Houses a frameless motor on the side of a yoke arm; two per machine, 24 a year. Distances run outward from the arm's boss face.
- Boss: 190 diameter, bore 152, four M5 threads on a 164 circle.
- Stator: 150 diameter, 30 long, inner face at +1, to be glued in and clamped from outside. Windings stand 7.5 beyond each end, inside 142 diameter.
- End plate: 174 diameter, 5 thick, seated at +40, four M5 on 164, turned 30 degrees from the boss's threads. A notch 18 wide in its underside, in to 76 from the axis, leaves room for the cable.
- Outer cover: spigot 175.8, six M3 on 182, seated at +59, sometimes stuck by paint or dirt.
- A 12 mm cable comes up from below and must reach the space outside the end plate.
- Motor torque 22 N m peak. In plain view, touched by hands, dry.

The stator has to be concentric with the boss, so the spigot is turned first and then sits in a bored fixture while the stator bore is cut from the other end. The spigot is 4 long with 0.04 play. The stator bore is 150.15, which leaves a glue line, and a shoulder 144 across carries the stator's rim clear of the windings. At 22 N m the glue sees only about 0.02 MPa. Six radial M5 threads take set screws that back it up; on the right pod the lowest holds a cable saddle instead.

The pod's own screws pass through the wall and sink below the end plate's seat, so the pod is fixed before the rotor goes in.

Outside it is 176 next to the boss, then widens to 190 for the cover's screws. A slot 13 wide in the underside lets the cable in past the end plate. Two shallow slots at the seam take a lever to free the cover.

6061-T6 turns quickly and anodises well for a surface that is seen and touched.

CAD program (CadQuery, mm):

```python
"""Pod. z runs outward along the motor's axis, with the boss's face at z = 77; -y is down."""

import math
import cadquery as cq

EDGE = 0.5  # lead-in and edge break
PILOT = 0.04  # play of a spigot, H7/g6
STATOR_BOND = 0.15
PITCH_OF = {3: 0.5, 5: 0.8}
CLEARANCE = {5: 5.5}  # ISO 273
BOSS_END = 280
BOSS_BORE = 152
POD_D, WAIST_D, WAIST_END, POD_SHOULDER, POD_SEAM = 190, 176, 94, 101, 136
POD_BORE, POD_PILOT = 176, 4
POD_SET_Z, POD_SETS = 84, 6
POD_SLOT_Z, POD_SLOT, POD_SLOT_FLOOR = 115, (32, 13), 78  # cable way in the underside; the cover's lowest screw ends flush with it
PRY_W, PRY_L = 3, 40
LID_PCD = 182
LID_SCREWS = 6

STACK = 30
STACK_RIM = 3
WINDING_GAP = 1.5
MOTOR_OD = 150
MOTOR_ENDS = 7.5  # height of the end windings
PLATE_PCD, PLATE_SCREWS, PLATE_M = 164, 4, 5  # end plate: screw circle, screws, their size
STACK_Z = 78
PLATE_Z = STACK_Z + STACK + MOTOR_ENDS + WINDING_GAP
PITCH_ZERO = 203
HOUSING_TURN, HOUSING_SINK = 30, {5: 9}  # a stator's housing has sunk screws of its own, between the end plate's

BOSS_Z = BOSS_END - PITCH_ZERO
PRY_X = math.sqrt(POD_D ** 2 - PRY_L ** 2) / 2
RIM_D = MOTOR_OD - 2 * STACK_RIM
STATOR_BORE = MOTOR_OD + STATOR_BOND


def rims(*places):
    """Picks the round edges with these (diameter, z)."""
    return lambda e: e.geomType() == "CIRCLE" and any(
        abs(2 * e.radius() - d) < 1e-3 and abs(e.Center().z - z) < 1e-3 for d, z in places)


def tapped(m, depth, pcd, n, z, start):
    """Cutters for n blind tapped holes on a circle, going down from z."""
    core = round(m - PITCH_OF[m], 1)
    drilled = depth + 3 * PITCH_OF[m]
    cutter = (
        cq.Workplane("XZ")
        .polyline([(0, 0), (m / 2, 0), (m / 2, -depth), (core / 2, -depth), (core / 2, -drilled), (0, -drilled - 0.3 * core)])
        .close()
        .revolve(360, (0, 0, 0), (0, 1, 0))
        .val()
    )
    return (
        cq.Workplane("XY", origin=(0, 0, z))
        .polarArray(pcd / 2, start, 360, n)
        .eachpoint(lambda loc: cutter.moved(loc))
    )


POD_CORNERS = [
    (RIM_D, BOSS_Z - POD_PILOT), (BOSS_BORE - PILOT, BOSS_Z - POD_PILOT), (BOSS_BORE - PILOT, BOSS_Z), (WAIST_D, BOSS_Z),
    (WAIST_D, WAIST_END), (POD_D, POD_SHOULDER), (POD_D, POD_SEAM), (POD_BORE, POD_SEAM), (POD_BORE, PLATE_Z),
    (STATOR_BORE, PLATE_Z), (STATOR_BORE, STACK_Z), (RIM_D, STACK_Z)]

pod = (
    cq.Workplane("XZ")
    .polyline([(d / 2, z) for d, z in POD_CORNERS])
    .close()
    .revolve(360, (0, 0, 0), (0, 1, 0))
    .edges().filter(rims((WAIST_D, WAIST_END), (POD_D, POD_SHOULDER))).fillet(3)
    .edges().filter(rims(
        (RIM_D, BOSS_Z - POD_PILOT), (BOSS_BORE - PILOT, BOSS_Z - POD_PILOT), (WAIST_D, BOSS_Z),
        (POD_D, POD_SEAM), (POD_BORE, POD_SEAM), (RIM_D, STACK_Z))).chamfer(EDGE)
    .edges().filter(rims((STATOR_BORE, PLATE_Z))).chamfer(1)
)

cable_way = (
    cq.Workplane("XZ", origin=(0, -POD_SLOT_FLOOR, POD_SLOT_Z))
    .slot2D(*POD_SLOT, 90)
    .extrude(POD_D / 2)
)
pod = pod.cut(cable_way)

# pry slots at the seam
pry_slots = (
    cq.Workplane("XY", origin=(0, 0, POD_SEAM - PRY_W))
    .polarArray(PRY_X, 0, 360, 2)
    .box(PRY_L, PRY_L + 2, PRY_W, centered=(False, True, False))
)
pod = pod.cut(pry_slots)

# housing screws
pod = (
    pod.copyWorkplane(cq.Workplane("XY", origin=(0, 0, PLATE_Z)))
    .polarArray(PLATE_PCD / 2, 180 / PLATE_SCREWS - HOUSING_TURN, 360, PLATE_SCREWS)
    .cboreHole(CLEARANCE[PLATE_M], HOUSING_SINK[PLATE_M], PLATE_M + 1, PLATE_Z - BOSS_Z)
)

# end plate and pod cover
pod = pod.cut(tapped(PLATE_M, 13, PLATE_PCD, PLATE_SCREWS, PLATE_Z, 180 / PLATE_SCREWS))
pod = pod.cut(tapped(3, 8, LID_PCD, LID_SCREWS, POD_SEAM, 30))

# stator set screws
set_screw = (
    cq.Workplane("XZ", origin=(0, -WAIST_D / 2, POD_SET_Z))  # the first is at the bottom
    .circle(5 / 2)
    .extrude(-((WAIST_D - MOTOR_OD) / 2 + 1))
)
for k in range(POD_SETS):
    pod = pod.cut(set_screw.rotate((0, 0, 0), (0, 0, 1), 360 * k / POD_SETS))

result = pod
```
